Please design the body of a cheap indoor quadcopter, 200,000 a year. Millimetres from the rotors' midpoint on the ground, x to the tail.

- Motors: 6 dia x 15, upright at (±23, ±23), undersides z 3.4. Two 0.5 leads leave each underside and rise at (±7, ±11).
- Blades: radius 15.3, tips z 20 to 22. Guard them.
- Board: underside z 22.6, 0.8 thick. 1.4 x 6 tapping screws at (0, ±18), (-18, 0), (14.8, 0); 1.1 locating holes at (0, ±14.8). Its socket, 4.5 x 5.9 x 6 deep, hangs at (19, 0).
- Battery: 30 x 17 x 7.5, slides in from the tail, nose at x -16, underside z 7.7, sprung down by foam. Released without tools.
- Cover: rim z 19, with openings up to z 21 at (±11.3, ±9.2).

Loads: battery 20 N inward, 3 N outward; socket 12 N up or down; cover screws 10 N down together; guard knock 8 N.

Everything is one PP injection moulding. PP is light, and it can twist repeatedly, which lets the battery latch be part of the frame: a rocker on the rear strap with two 1.5 mm barbs behind the cell. Its key has 1.6 mm of travel.

Each guard is a 0.7 mm wall from z 16 to 22, thicker toward the middle, 0.64 mm outside the blade tips. Three struts tie it to the motor holder, and the inner one has a 1.2 mm channel for the leads. The two outer struts deepen by 1 mm at the holder, where a knock bends them most.

Four lands at 5.75 mm grip each 6 mm can. The holder's lower end is the landing foot, with a bowl where the leads turn.

Two rails, 5.7 mm deep at the middle, join front and rear and fall to z 20.8 under the cover. The battery stop has two gussets for the 20 N. Walls draft along z, and windows open the holders, so the tool needs no slides.

The model, in build123d:

```python
"""Frame."""

import math
from build123d import *

ON_FLOOR = (Align.CENTER, Align.CENTER, Align.MIN)
HANGING = (Align.CENTER, Align.CENTER, Align.MAX)
QUADRANT = [1, math.sqrt(0.5), 1]  # weights of a conic that is a quarter circle
ARM = 23
CORNERS = ((-1, -1), (1, -1), (1, 1), (-1, 1))
PODS = [Location((sx * ARM, sy * ARM, 0), math.degrees(math.atan2(sy, sx))) for sx, sy in CORNERS]  # +x points outward
WALL = 0.7  # the thinnest that fills in PP
DRAFT, LEAST_DRAFT = 1, 0.6
DECK_Z = 16  # underside of ducts, struts and ribs
DUCT_R, DUCT_TOP = 17, 22
DUCT_FOOT_R, DUCT_WAIST_R, DUCT_WAIST_Z = 16.55, 16.65, 20.3
LIP_R = 0.3
LIP_Z = DUCT_TOP - LIP_R
STRUT_TOP, STRUT_T, STRUT_ANGLE, STRUT_BLEND = 18, 1.1, 60, 0.9
HAUNCH_H, HAUNCH_R = 1, 13  # to bear a knock of 8 N in PP
CHANNEL_W, CHANNEL_TOP = 1.2, 17.3  # the leads' way in the inner strut
SLOT_AT, SLOT_L = 13.2, 2  # window in the inner strut, over the keepers of the leads
KEEPER_GAP, KEEPER_T, KEEPER_LEAD_IN = 0.8, 0.5, 0.3  # the twisted pair, 1.0 across, is pressed up between two barbs
HOLDER_R, HOLDER_FOOT_R, HOLDER_HEEL = 3.8, 3.6, 2.6
HOLDER_GRIP, GRIP_H = 5.75, 2  # springy lands without draft grip the 6 mm can, two in the collar and two at the seat
HOLDER_BORE, HOLDER_LEAD_IN = 6.02, 0.3  # clear of the can between the lands
COLLAR_Z, LEG_W = 13, 3.7
SEAT_R, BOWL_R = 2.45, 1.7
TUB_HALF, TUB_REAR, WEB_TOP = 19.6, 22.2, 19
BACKING_R = 17.1  # the ducts are thickened toward the tub
RIB_T, RAIL_T = 0.8, 0.85
RAIL_END_Z, RAIL_SLOPE_X = 20.8, (5, 9)  # the rails are deepest at the waist, and fall to pass under the canopy's rim
POST_AT, POST_D, PILOT_D = 18, 2.8, 1.1  # three corners of the 25.5 mm whoop pattern
REAR_POST_AT = 14.8  # the fourth screw, next to the battery socket, takes the plug's push and pull
POSTS = ((0, -POST_AT), (0, POST_AT), (-POST_AT, 0), (REAR_POST_AT, 0))
PEGS = ((0, -14.8), (0, 14.8))
PEG_D = 0.9
PEG_POST_D = 1.5
CELL_L, CELL_W, CELL_T, CELL_EDGE = 30, 17, 7.5, 1.5  # a 751728 pouch at its largest, and 2 more for its protection circuit
CELL_X, CELL_PLAY, CELL_SWELL = -1, 0.3, 0.8  # play behind and at each side, and room above for a swollen pouch
CELL_NOSE, CELL_TAIL, CELL_Z = CELL_X - CELL_L / 2, CELL_X + CELL_L / 2, DECK_Z - CELL_SWELL - CELL_T
STRAP_X, STRAP_W, STRAP_BEND, STRAP_LEAD_IN = -6.2, 3.7, 0.5, 0.4
RAIL_Y = CELL_W / 2 + CELL_PLAY + WALL / 2
LUG_X, LUG_L = 9.8, 3.5  # keep the cell's tail down
GUIDE_X, GUIDE_RAMP = -8.5, (4.5, 2.4)  # two ramps lead the cell's nose under the deck
STOP_W, STOP_H = 10.6, 4.5
PIVOT_X, PIVOT_W, PIVOT_T, PIVOT_RIB = 6.5, 4.4, 0.85, 2.2  # a rib under its front edge keeps it from bending
STRAPS = ((STRAP_X, STRAP_W, WALL), (PIVOT_X, PIVOT_W, PIVOT_T))
ROCKER_T, STEM_W = 1.6, 3.6
LATCH_KEY_X, LATCH_KEY_W, LATCH_TRAVEL = -3.3, 6, 1.6
FORK_X, FORK_ELBOW_X, FORK_SPREAD = 12.6, 13, 5.1  # leaves room for a fingertip between the barbs
BARB_H, BARB_L, BARB_W, BARB_TOP = 1.5, 2, 1.7, 0.4  # square to the cell, and higher than a cell of 7.0 can lift
BARB_X = CELL_TAIL + CELL_PLAY
MOTOR_Z = 3.4
BOARD_Z, BOARD_T = 22.6, 0.8
PH_BODY = (5.9, 4.5, 6)
POCKET_PLAY, POCKET_LEAD_IN, TIE_X = 0.3, 0.5, 17.3  # the battery socket hangs free in a pocket, which carries the rear post
POCKET_W, POCKET_D = PH_BODY[0] + 2 * POCKET_PLAY, PH_BODY[1] + 2 * POCKET_PLAY
PH_X = TUB_REAR - WALL - POCKET_D / 2


def motor_pocket():
    """The room in a holder: lead-in, bore with its lands, seat, and the bowl in which the leads turn."""
    grip, slope, land_top = HOLDER_GRIP / 2, math.tan(math.radians(DRAFT)), MOTOR_Z + GRIP_H
    mouth = HOLDER_BORE / 2 + (STRUT_TOP - land_top) * math.tan(math.radians(LEAST_DRAFT))
    with BuildPart() as pads:
        with BuildSketch(Plane.XZ):
            Polygon((grip - (COLLAR_Z - MOTOR_Z) * slope, MOTOR_Z), (HOLDER_R, MOTOR_Z), (HOLDER_R, DECK_Z + 1), (mouth, DECK_Z + 1),
                    (grip, COLLAR_Z + GRIP_H), (grip, COLLAR_Z), align=None)
        revolve(axis=Axis.Z)
        with BuildSketch():
            Rectangle(LEG_W + 0.15, 3 * HOLDER_R)
        extrude(amount=STRUT_TOP, taper=-LEAST_DRAFT, mode=Mode.SUBTRACT)
    with BuildPart() as pocket:
        with BuildSketch(Plane.XZ):
            with BuildLine():
                side = Polyline((SEAT_R - BOWL_R, WALL), (0, WALL), (0, STRUT_TOP), (mouth + HOLDER_LEAD_IN, STRUT_TOP),
                                (mouth, STRUT_TOP - 2 * HOLDER_LEAD_IN), (HOLDER_BORE / 2, land_top + 2 * HOLDER_LEAD_IN), (grip, land_top),
                                (grip, MOTOR_Z), (SEAT_R + 0.04, MOTOR_Z), (SEAT_R, WALL + BOWL_R))
                Bezier(side @ 1, (SEAT_R - 0.05, WALL), side @ 0, weights=QUADRANT)
            make_face()
        revolve(axis=Axis.Z)
        add(pads.part, mode=Mode.SUBTRACT)
    return pocket.part


def lead_channel():
    """The leads' way: up through the collar, under the inner strut and out through the duct."""
    foot = CHANNEL_W / 2 + (CHANNEL_TOP - COLLAR_Z) * math.tan(math.radians(DRAFT))
    with BuildPart() as channel:
        with BuildSketch(Plane.YZ.offset(-SEAT_R)):
            Polygon((-foot, COLLAR_Z), (foot, COLLAR_Z), (CHANNEL_W / 2, CHANNEL_TOP), (-CHANNEL_W / 2, CHANNEL_TOP), align=None)
        extrude(amount=SEAT_R - BACKING_R - 0.5)
    return channel.part


def keepers():
    """Two barbs in the channel, with a lead-in from below."""
    tip, wall = KEEPER_GAP / 2, CHANNEL_W / 2 + 0.1
    with BuildPart() as barbs:
        with BuildSketch(Plane.YZ.offset(-SLOT_AT)):
            Polygon((tip, DECK_Z + KEEPER_T), (tip, DECK_Z + KEEPER_LEAD_IN), (wall, DECK_Z), (wall, DECK_Z + KEEPER_T), align=None)
            mirror(about=Plane.YZ)
        extrude(amount=SLOT_L / 2, both=True)
    return barbs.part


def keeper_window():
    """The window in the inner strut through which the keepers' tops are moulded."""
    with BuildPart() as window:
        with Locations((-SLOT_AT, 0, DECK_Z + KEEPER_T)):
            Box(SLOT_L, CHANNEL_W + 0.1, STRUT_TOP - DECK_Z, align=ON_FLOOR)
    return window.part


def duct_core():
    """The inside of a duct, out to the middle of its wall."""
    with BuildPart() as core:
        with Locations((0, 0, DECK_Z)):
            Cone(DUCT_FOOT_R - WALL / 2, DUCT_R - LIP_R, LIP_Z - DECK_Z, align=ON_FLOOR)
    return core.part


def rotor_pod():
    """One duct with its three struts and the motor holder, whose stirrup is the landing foot."""
    with BuildPart() as openings:
        with BuildSketch(Plane.XY.offset(DECK_Z)) as sectors:
            Circle(DUCT_FOOT_R - WALL + 0.15)
            Circle(HOLDER_R - 0.15, mode=Mode.SUBTRACT)
            for angle, width in ((STRUT_ANGLE, STRUT_T), (-STRUT_ANGLE, STRUT_T), (180, CHANNEL_W + 2 * WALL)):
                with Locations(Rot(0, 0, angle)):
                    Rectangle(DUCT_R, width, align=(Align.MIN, Align.CENTER), mode=Mode.SUBTRACT)
            fillet([v for e in sectors.edges().filter_by(GeomType.LINE) for v in e.vertices()], STRUT_BLEND)
        extrude(amount=STRUT_TOP - DECK_Z, taper=-DRAFT)
    with BuildPart() as pod:
        # The struts are what three blended openings leave of a disc
        with BuildSketch(Plane.XY.offset(DECK_Z)):
            Circle(DUCT_FOOT_R - WALL / 3)
        extrude(amount=STRUT_TOP - DECK_Z)
        add(openings.part, mode=Mode.SUBTRACT)
        for angle in (STRUT_ANGLE, -STRUT_ANGLE):
            with BuildSketch(Plane.XZ.rotated((0, 0, angle)).offset(-STRUT_T / 2)):
                Polygon((HOLDER_R - WALL / 2, DECK_Z - HAUNCH_H), (HAUNCH_R, DECK_Z), (HOLDER_R - WALL / 2, DECK_Z), align=None)
            extrude(amount=STRUT_T)
        # Duct with its flared lip
        with BuildSketch(Plane.XZ):
            with BuildLine():
                wall = Polyline((DUCT_WAIST_R - WALL, DUCT_WAIST_Z), (DUCT_FOOT_R - WALL, DECK_Z), (DUCT_FOOT_R, DECK_Z), (DUCT_WAIST_R, DUCT_WAIST_Z))
                flare = TangentArc(wall @ 1, (DUCT_R, LIP_Z), tangent=wall % 1)
                lip = ThreePointArc(flare @ 1, (DUCT_R - LIP_R, DUCT_TOP), (DUCT_R - 1.8 * LIP_R, LIP_Z + 0.6 * LIP_R))
                TangentArc(wall @ 0, lip @ 1, tangent=-(wall % 0))
            make_face()
        revolve(axis=Axis.Z)
        # Motor holder
        with BuildSketch(Plane.XZ):
            with BuildLine():
                side = Polyline((HOLDER_FOOT_R - HOLDER_HEEL, 0), (0, 0), (0, STRUT_TOP), (HOLDER_R - 0.04, STRUT_TOP), (HOLDER_R, DECK_Z), (HOLDER_FOOT_R, HOLDER_HEEL))
                Bezier(side @ 1, (HOLDER_FOOT_R, 0), side @ 0, weights=QUADRANT)
            make_face()
        revolve(axis=Axis.Z)
        add(motor_pocket(), mode=Mode.SUBTRACT)
        # Two windows leave a collar and a stirrup
        lean = COLLAR_Z * math.tan(math.radians(LEAST_DRAFT))
        with BuildSketch(Plane.XZ):
            Polygon((LEG_W / 2, 0), (HOLDER_R + 1, 0), (HOLDER_R + 1, COLLAR_Z), (LEG_W / 2 + lean, COLLAR_Z), align=None)
            mirror(about=Plane.YZ)
        extrude(amount=HOLDER_R + 1, both=True, mode=Mode.SUBTRACT)
    return pod.part


def tub_block(inset=0.0):
    """The block between the outer faces of the four webs; with an inset, the room inside them."""
    with BuildPart() as block:
        with BuildSketch(Plane.XY.offset(DECK_Z)):
            with Locations(((TUB_REAR - TUB_HALF) / 2, 0)):
                Rectangle(TUB_HALF + TUB_REAR - 2 * inset, 2 * (TUB_HALF - inset))
        extrude(amount=LIP_Z - DECK_Z, taper=-LEAST_DRAFT)
    return block.part


def rails():
    """Two deep rails from the front ducts to the rear ones. They carry the waist, and are tied to the side posts."""
    with BuildPart() as part:
        with BuildSketch(Plane.XY.offset(DECK_Z)):
            with GridLocations(0, 2 * RAIL_Y + RAIL_T - WALL, 1, 2):
                Rectangle(2 * POST_AT, RAIL_T)
            with GridLocations(0, PEGS[1][1] + RAIL_Y, 1, 2):
                Rectangle(RAIL_T, PEGS[1][1] - RAIL_Y)
        extrude(amount=LIP_Z - DECK_Z, taper=LEAST_DRAFT)
        with BuildSketch(Plane.XZ):
            Polygon((RAIL_SLOPE_X[0], LIP_Z), (RAIL_SLOPE_X[1], RAIL_END_Z), (TUB_HALF, RAIL_END_Z), (TUB_HALF, LIP_Z), align=None)
            mirror(about=Plane.YZ)
        extrude(amount=TUB_HALF, both=True, mode=Mode.SUBTRACT)
    return part.part


def strap_block(width, floor, share=0.0):
    """The outside of a cradle strap; with a share of its walls taken off, the room inside it."""
    with BuildPart() as block:
        with BuildSketch(Plane.XY.offset(DECK_Z)):
            Rectangle(width, 2 * (RAIL_Y + WALL / 2 - share * WALL))
        extrude(amount=CELL_Z - (1 - share) * floor - DECK_Z, taper=DRAFT)
        fillet(block.faces().sort_by(Axis.Z)[0].edges().filter_by(Axis.X), STRAP_BEND + (1 - share) * WALL)
    return block.part


def strap(width, floor):
    """A loop under the cell, with a lead-in along the rear edge of its floor."""
    rear = width / 2 - (DECK_Z - CELL_Z) * math.tan(math.radians(DRAFT))
    with BuildPart() as loop:
        add(strap_block(width, floor))
        add(strap_block(width + 1, floor, 1), mode=Mode.SUBTRACT)
        with BuildSketch(Plane.XZ):
            with Locations((rear, CELL_Z)):
                Rectangle(STRAP_LEAD_IN * math.sqrt(2), STRAP_LEAD_IN * math.sqrt(2), rotation=45)
        extrude(amount=CELL_W / 2 - CELL_EDGE / 2, both=True, mode=Mode.SUBTRACT)
    return loop.part


def rocker_plan():
    """Key, stem and fork of the cell's latch, seen from above."""
    stem, key, outer, end = STEM_W / 2, LATCH_KEY_W / 2, FORK_SPREAD + BARB_W, BARB_X + BARB_L
    front, rear = PIVOT_X - PIVOT_W / 2, PIVOT_X + PIVOT_W / 2
    with BuildSketch() as plan:
        Polygon((LATCH_KEY_X, 0), (FORK_X, 0), (BARB_X + BARB_L / 2, FORK_SPREAD), (end, FORK_SPREAD), (end, outer), (FORK_ELBOW_X, outer), (rear + 0.8, stem),
                (front - 1, stem), (front - 2.5, key), (LATCH_KEY_X, key), align=None)
        mirror(about=Plane.XZ)
        fillet([v for v in plan.vertices() if v.X < BARB_X], 1)
    return plan.sketch


def rocker_side(above=None):
    """The latch seen from the side; with a height above, all that lies between its underside and that height."""
    front, under, end = PIVOT_X - PIVOT_W / 2, CELL_Z - ROCKER_T, BARB_X + BARB_L
    underside = ((LATCH_KEY_X, under - LATCH_TRAVEL), (front, under), (end, under))
    top = ((end, CELL_Z - 0.2), (BARB_X + BARB_TOP, CELL_Z + BARB_H), (BARB_X, CELL_Z + BARB_H), (BARB_X, CELL_Z), (front, CELL_Z), (LATCH_KEY_X, CELL_Z - LATCH_TRAVEL))
    with BuildSketch() as side:
        Polygon(*underside, *(((end, above), (LATCH_KEY_X, above)) if above else top), align=None)
    return side.sketch


def rocker():
    """The latch, with the rib that it rocks about."""
    with BuildPart() as latch:
        with BuildSketch(Plane.XZ):
            add(rocker_side())
        extrude(amount=RAIL_Y, both=True)
        with BuildSketch():
            add(rocker_plan())
        extrude(amount=DECK_Z, mode=Mode.INTERSECT)
        with BuildSketch(Plane.XY.offset(CELL_Z - PIVOT_T / 2)):
            with Locations((PIVOT_X - PIVOT_W / 2 + 0.2, 0)):
                Rectangle(RIB_T, 2 * RAIL_Y, align=(Align.MIN, Align.CENTER))
        rib = extrude(amount=-PIVOT_T / 2 - PIVOT_RIB, taper=LEAST_DRAFT)
        chamfer(rib.faces().sort_by(Axis.Z)[0].edges().filter_by(Axis.X), PIVOT_RIB - 0.6)
    return latch.part


def stop_plan():
    reach = TUB_HALF - WALL / 2 + CELL_NOSE
    with BuildSketch() as plan:
        with Locations((CELL_NOSE, 0)):
            Rectangle(reach, STOP_W, align=(Align.MAX, Align.CENTER))
        with Locations((CELL_NOSE - RIB_T, 0)):
            Rectangle(reach, STOP_W - 2 * RIB_T, align=(Align.MAX, Align.CENTER), mode=Mode.SUBTRACT)
    return plan.sketch


def cell_stop():
    """The plate that the cell is pushed home against, braced to the front web by two gussets."""
    with BuildPart() as stop:
        with BuildSketch(Plane.XY.offset(DECK_Z)):
            add(stop_plan())
        extrude(amount=-STOP_H, taper=LEAST_DRAFT)
        split(bisect_by=Plane((-TUB_HALF, 0, DECK_Z), z_dir=(STOP_H, 0, TUB_HALF + CELL_NOSE - RIB_T)))
    return stop.part


def guide_ramp():
    """What is cut from under the guides, so that they open toward the tail."""
    run, rise = GUIDE_RAMP
    with BuildPart() as ramp:
        with BuildSketch(Plane.XZ):
            Polygon((GUIDE_X - run, DECK_Z), (GUIDE_X, DECK_Z), (GUIDE_X, DECK_Z + rise), align=None)
        extrude(amount=STOP_W / 2 + 0.5, both=True)
    return ramp.part


with BuildPart() as backing:
    with Locations(*[pod * Pos(0, 0, DECK_Z) for pod in PODS]):
        Cone(BACKING_R + 0.08, BACKING_R, LIP_Z - DECK_Z, align=ON_FLOOR)
with BuildPart() as tub_room:
    add(tub_block(WALL))
    with Locations((0, 0, WEB_TOP)):
        Box(2 * ARM, 2 * ARM, LIP_Z - WEB_TOP, align=ON_FLOOR)
    add(backing.part, mode=Mode.SUBTRACT)
with BuildPart() as frame:
    # Tub: four webs from duct to duct, and two rails
    add(tub_block())
    add(tub_room.part, mode=Mode.SUBTRACT)
    add(rails())
    # Lugs over the cell's tail, the bar of the cell's stop, and the battery socket's pocket with its ties
    with BuildSketch(Plane.XY.offset(DECK_Z)):
        with Locations((LUG_X, 0)), GridLocations(0, 2 * RAIL_Y - LUG_L, 1, 2):
            Rectangle(RIB_T, LUG_L)
        with Locations((CELL_NOSE - RIB_T / 2, 0), (TIE_X, 0)):
            Rectangle(RIB_T, 2 * POST_AT)
        add(stop_plan())
        with Locations((PH_X + POCKET_D / 2 + WALL / 2, 0)):
            Rectangle(POCKET_D + RIB_T + WALL / 2, POCKET_W + 2 * RIB_T, align=(Align.MAX, Align.CENTER))
        with Locations((PH_X + POCKET_D / 2 + WALL, 0)):
            Rectangle(POCKET_D + WALL, POCKET_W, align=(Align.MAX, Align.CENTER), mode=Mode.SUBTRACT)
    extrude(amount=WEB_TOP - DECK_Z, taper=LEAST_DRAFT)
    with BuildSketch(Plane.XY.offset(WEB_TOP - POCKET_LEAD_IN)):
        with Locations((PH_X, 0)):
            Rectangle(POCKET_D, POCKET_W)
    extrude(amount=POCKET_LEAD_IN, taper=-20, mode=Mode.SUBTRACT)
    # Guides over the cell's nose
    with BuildSketch(Plane.XY.offset(DECK_Z)):
        with Locations((GUIDE_X, 0)), GridLocations(0, STOP_W - RIB_T, 1, 2):
            Rectangle(GUIDE_X - CELL_NOSE + RIB_T / 2, RIB_T, align=(Align.MAX, Align.CENTER))
    extrude(amount=WEB_TOP - DECK_Z, taper=LEAST_DRAFT)
    add(guide_ramp(), mode=Mode.SUBTRACT)
    with Locations(*PODS):
        add(duct_core(), mode=Mode.SUBTRACT)
        add(rotor_pod())
        add(lead_channel(), mode=Mode.SUBTRACT)
        add(keepers())
        add(keeper_window(), mode=Mode.SUBTRACT)
    # Posts under the board; the two at the sides are tied to a peg's post each
    with BuildSketch(Plane.XY.offset(DECK_Z)):
        with Locations(*[(0, (peg[1] + post[1]) / 2) for peg, post in zip(PEGS, POSTS)]):
            Rectangle(RIB_T + 0.1, POST_AT - PEGS[1][1])
        with Locations(*PEGS):
            Circle(PEG_POST_D / 2 + 0.1)
    extrude(amount=BOARD_Z - DECK_Z, taper=DRAFT)
    with Locations(*[(x, y, BOARD_Z) for x, y in PEGS]):
        Cylinder(PEG_D / 2, BOARD_T + 0.3, align=ON_FLOOR)
    chamfer(frame.edges().group_by(Axis.Z)[-1], 0.3)
    with Locations(*[(x, y, DECK_Z) for x, y in POSTS]):
        Cone(POST_D / 2 + 0.1, POST_D / 2, BOARD_Z - DECK_Z, align=ON_FLOOR)
        Cone(PILOT_D / 2 - 0.07, PILOT_D / 2, BOARD_Z - DECK_Z, align=ON_FLOOR, mode=Mode.SUBTRACT)
    with Locations(*[(x, y, BOARD_Z) for x, y in POSTS]):
        Cone(PILOT_D / 2 - 0.1, PILOT_D / 2 + 0.2, 0.5, align=HANGING, mode=Mode.SUBTRACT)
    # Cradle: a stop in front, two straps, and the latch on the rear one
    add(cell_stop())
    for x, width, floor in STRAPS:
        with Locations((x, 0)):
            add(strap(width, floor))
    add(rocker())

result = frame.part
```
